Two knurled wheels pull film through a bag-packing machine. This plate, behind the front panel, carries their bearing blocks. Millimetres from midway between the wheel shafts, x right, z up.

- It joins two 30 square uprights, inner faces at x ±188, flush with their fronts.
- The panel lies on it, with 5.5 holes at x ±136, z −100 and 151.
- Shafts of 16 pass at x ±20, z 0; the left one swings 2.6 outward.
- The left block turns on a pressed-in 10.04 pin at x −20, z −56.
- The right block sits on the back: 5.5 holes at x 31, z ±26; 4 mm dowels at x 9, z ±26.
- Keep clear: lead grommets 20 across at x ±85, z 100; a 19 square cable mount at x −115, z 0.
- Two such mounts stick to the back at x 0 and −135, z 128.
- Film load: 1.2 N m / 0.0199 m = 60 N.
- 500 a year.

Both wheel shafts must keep their places relative to each other, so one flat plate carries the pivot of the left block and the seat of the right one. It is laser-cut from 6 mm mild steel, 376 × 275 mm, and welded between the uprights.

The laser cuts the outline and the openings. The pivot's and dowels' seats are reamed and the M5 holes tapped in a jig, because these place the shafts. Paint follows after welding, with the seats masked. In 6 mm an M5 screw gets about seven turns, so no nuts are needed behind the panel.

The shaft holes are 23 mm. That leaves 3.5 mm round a 16 mm shaft, and the left one uses 2.6 mm of it when it swings out.

Two windows of 80 × 180 mm, joined by a slot 60 mm high, keep leads and cable mount clear. What remains is a frame with a tongue that rises to z 55, past all the block's fixings. The band above the slot is 48 mm high and takes the two rear cable mounts.

CAD program (FreeCAD, mm):

```python
"""Inner plate, drawn flat from midway between the wheel shafts: x right, y up (the brief's z), its back on z = 0 and its front on z = 6."""

import FreeCAD as App
import Part
from FreeCAD import Vector

SIDES = (-1, 1)
LEAD_IN = 0.5
TUBE = 30
CHASSIS_X = 203
INNER_T = 6
INNER_Z = (450, 725)
INNER_SCREWS = [(x, z) for x in (-136, 136) for z in (462, 713)]
WHEEL_X = 20
WHEEL_Z = 562
BLOCK_SCREW_X = 11
BLOCK_SCREW_Z = 26
DOWEL_D = 4
LEVER_Z = 506


def slab(w, h, z0, z1, radius=0, centre=(0, 0)):
    """Rectangle with round corners, from z0 to z1."""
    x, y = centre
    box = Part.makeBox(w, h, z1 - z0, Vector(x - w / 2, y - h / 2, z0))
    if not radius:
        return box
    corners = [e for e in box.Edges if e.BoundBox.ZLength > (z1 - z0) / 2]
    return box.makeFillet(radius, corners)


def drill(places, d, depth):
    return [Part.makeCylinder(d / 2, depth, Vector(x, y, 0)) for x, y in places]


def lead_in(places, d, lead=LEAD_IN):
    return [Part.makeCone(d / 2 + lead, d / 2, lead, Vector(x, y, 0)) for x, y in places]


def seat(places, d, depth):
    """Holes with a chamfered mouth."""
    return drill(places, d, depth) + lead_in(places, d)


mid_y = sum(INNER_Z) / 2 - WHEEL_Z
part = slab(2 * CHASSIS_X - TUBE, INNER_Z[1] - INNER_Z[0], 0, INNER_T, 0, (0, mid_y))
for s in SIDES:
    part = part.cut(slab(80, 180, 0, INNER_T, 15, (s * 122, mid_y)))
part = part.cut(slab(190, 60, 0, INNER_T, 15, (0, 85)))

holes = drill([(x, z - WHEEL_Z) for x, z in INNER_SCREWS], 5, INNER_T)
holes += drill([(s * WHEEL_X, 0) for s in SIDES], 23, INNER_T)
holes += drill([(WHEEL_X + BLOCK_SCREW_X, s * BLOCK_SCREW_Z) for s in SIDES], 5, INNER_T)
holes += drill([(WHEEL_X - BLOCK_SCREW_X, s * BLOCK_SCREW_Z) for s in SIDES], DOWEL_D, INNER_T)
holes += seat([(-WHEEL_X, LEVER_Z - WHEEL_Z)], 10, INNER_T)
for hole in holes:
    part = part.cut(hole)

result = part.removeSplitter()
Part.show(result)
```
